- Keeps the copper of a motor winding off the iron of its slot.
- Slot, measured from the motor's axis: 4.9 wide at radius 13.2, 9.3 wide at radius 21.4, flanks straight, floor corners R1.2. The iron is 70 long.
- Wires are fed in from the axis side, through a 2 mm mouth, after this part is in place. A separate closing strip follows them.
- The end turns begin 2.5 mm beyond each face of the iron. Wires bend round the slot's ends there.
- 220 V from an inverter, with peaks above 311 V. Up to 120 °C. Everything is varnished together afterwards.
- Copper space is short: every tenth of a millimetre counts.
- 36,000 a year.

Two things pull against each other here: insulation and copper space. Polyester film 0.2 mm thick stands several kilovolts, far above the inverter's peaks, and takes only about 5 mm² of the slot. It is good to 130 °C.

The liner is cut flat and folded hot into a channel that follows floor and flanks, with the floor's 1.2 mm corner radius. A tighter fold would stand off the iron and lose room. It stays open toward the axis, so the wires can go in.

It is 75 long, 2.5 more than the iron at each end. Those cuffs cover the sharp sheet edges where the wires turn, and lengthen the path from copper to iron. They stop where the end turns begin. The varnish fixes the liner, so it needs no tabs.

CAD program (CadQuery, mm):

```python
"""Slot liner."""

from math import cos, radians, tan
import cadquery as cq

STACK_L = 70
SLOT_N = 12
SLOT_TOP = 13.2
SLOT_FLOOR = 21.4
SLOT_FILLET = 1.2
TOOTH_W = 2.1
LINER_T, CUFF = 0.2, 2.5


def slot_half_width(x, inset=0):
    """Half a slot at x from the axis, between teeth with parallel flanks."""
    half = radians(180 / SLOT_N)
    return x * tan(half) - (TOOTH_W / 2 + inset) / cos(half)


def slot_corners(inner, outer, inset):
    return [(x, side * slot_half_width(x, inset)) for x, side in ((inner, -1), (outer, -1), (outer, 1), (inner, 1))]


def slot_body(top, inset=0):
    return (
        cq.Workplane("XY", origin=(0, 0, -CUFF))
        .polyline(slot_corners(top, SLOT_FLOOR - inset, inset))
        .close()
        .extrude(STACK_L + 2 * CUFF)
        .edges("|Z and >X")
        .fillet(SLOT_FILLET - inset)
    )


liner = slot_body(SLOT_TOP).cut(slot_body(SLOT_TOP, LINER_T))

result = liner
```
